Two of these identical gears, meshing at 90 mm centres, carry a robot's tool drive sideways past the wrist joint at a ratio of 1:1. Each sits on a shaft end of Ø14.015 mm that stands 18 mm out from a bearing's inner ring, which is about 20 mm across. Its 4 × 4 × 14 key is centred 9 mm out. An M5 thread in the shaft's end draws the gear home with a Ø20 washer. Screw heads on a Ø77 circle rise 2 mm above the ring's face, the housing's room is Ø98, and its cover lies at 20 mm, with a recess over the shaft. Peak torque is 25 N·m at 2,900 rpm, reversing, in grease. The gear must come off again for service. Make 600 a year.

Equal gears at 90 mm need a 90 mm pitch circle. I take 60 teeth of module 1.5, whose 93 mm tips fit the room with 2.5 mm to spare. At peak they pass 25 / 0.045 = 555 N, easy for a 13 mm face in case-hardened 16MnCr5. They are hobbed, hardened, and ground on bore and flanks.

A Ø20 rear hub, 3 mm long, bears on the inner ring alone and lifts the teeth 1 mm clear of the screw heads. The front hub brings the length to 18.5 mm. The shaft thus ends 0.5 mm short, and the washer presses on the gear, not on the shaft.

The bore is 14 mm, a light shrink fit over the key. With 1 mm behind the teeth no puller can grip there, so two M6 threads, 48 mm apart, go through the web. Four 18 mm holes take about 0.1 kg out of a gear that reverses all day.

The part in CadQuery (millimetres):

```python
"""Side gear. z runs outward along the shaft; the face of the bearing's inner ring, where the rear hub bears, is at z = 84."""

import math
import cadquery as cq

EDGE = 0.5  # chamfers of turned edges
START, END = 84, 102.5
MODULE, COUNT = 1.5, 60
TEETH_START, TEETH_END = 87, 100
REAR_HUB_D, FRONT_HUB_D, BORE_D = 20, 24, 14
KEYWAY_WIDTH, KEYWAY_DEPTH = 4, 1.8
PULLER_HOLES = [(0, -24), (0, 24)]
WEB_HOLES = [(-24, -14), (-24, 14), (24, -14), (24, 14)]
BACKLASH = 0.02 * MODULE


def polar(r, angle):
    return (r * math.cos(math.radians(angle)), r * math.sin(math.radians(angle)))


def involute(r):
    a = math.acos(min(1, MODULE * COUNT / 2 * math.cos(math.radians(20)) / r))
    return math.tan(a) - a


def half_tooth(r):
    """Half the angle in degrees that a 20 degree involute tooth takes up at radius r."""
    pitch_r = MODULE * COUNT / 2
    return math.degrees((math.pi * MODULE / 2 - BACKLASH) / (2 * pitch_r) + involute(pitch_r) - involute(r))


def tooth_gap():
    """The gap beside the tooth that stands on +x."""
    root, tip = MODULE * (COUNT / 2 - 1.25), MODULE * (COUNT / 2 + 1.05)
    flank = [(r, half_tooth(r)) for r in (root, (root + tip) / 2, tip)]
    near = [polar(r, a) for r, a in flank]
    far = [polar(r, 360 / COUNT - a) for r, a in flank]
    return (
        cq.Workplane("XY", origin=(0, 0, TEETH_START))
        .moveTo(*near[0])
        .threePointArc(near[1], near[2])
        .threePointArc(polar(tip, 180 / COUNT), far[2])
        .threePointArc(far[1], far[0])
        .threePointArc(polar(root, 180 / COUNT), near[0])
        .close()
        .extrude(TEETH_END - TEETH_START)
    )


rear_r, front_r, bore_r = REAR_HUB_D / 2, FRONT_HUB_D / 2, BORE_D / 2
tip_r = MODULE * (COUNT + 2) / 2

# Turned blank, with a chamfer on each open edge
gear = (
    cq.Workplane("XZ")
    .polyline([
        (bore_r + EDGE, START),
        (rear_r - EDGE, START),
        (rear_r, START + EDGE),
        (rear_r, TEETH_START),
        (tip_r - EDGE, TEETH_START),
        (tip_r, TEETH_START + EDGE),
        (tip_r, TEETH_END - EDGE),
        (tip_r - EDGE, TEETH_END),
        (front_r, TEETH_END),
        (front_r, END - EDGE),
        (front_r - EDGE, END),
        (bore_r + EDGE, END),
        (bore_r, END - EDGE),
        (bore_r, START + EDGE),
    ])
    .close()
    .revolve(360, (0, 0, 0), (0, 1, 0))
)

# Teeth
gap = tooth_gap().val()
gaps = [gap.rotate(cq.Vector(0, 0, 0), cq.Vector(0, 0, 1), i * 360 / COUNT) for i in range(COUNT)]
gear = gear.cut(cq.Workplane("XY").newObject(gaps))

# Keyway
gear = gear.cut(
    cq.Workplane("XY", origin=(0, 0, START))
    .box(bore_r + KEYWAY_DEPTH, KEYWAY_WIDTH, END - START, centered=(False, True, False))
)

# Puller threads (M6) and web holes, through the web
web = cq.Workplane("XY", origin=(0, 0, TEETH_END))
depth = TEETH_END - TEETH_START + 1
gear = gear.cut(web.pushPoints(PULLER_HOLES).circle(6 / 2).extrude(-depth))
gear = gear.cut(web.pushPoints(WEB_HOLES).circle(18 / 2).extrude(-depth))

result = gear
```
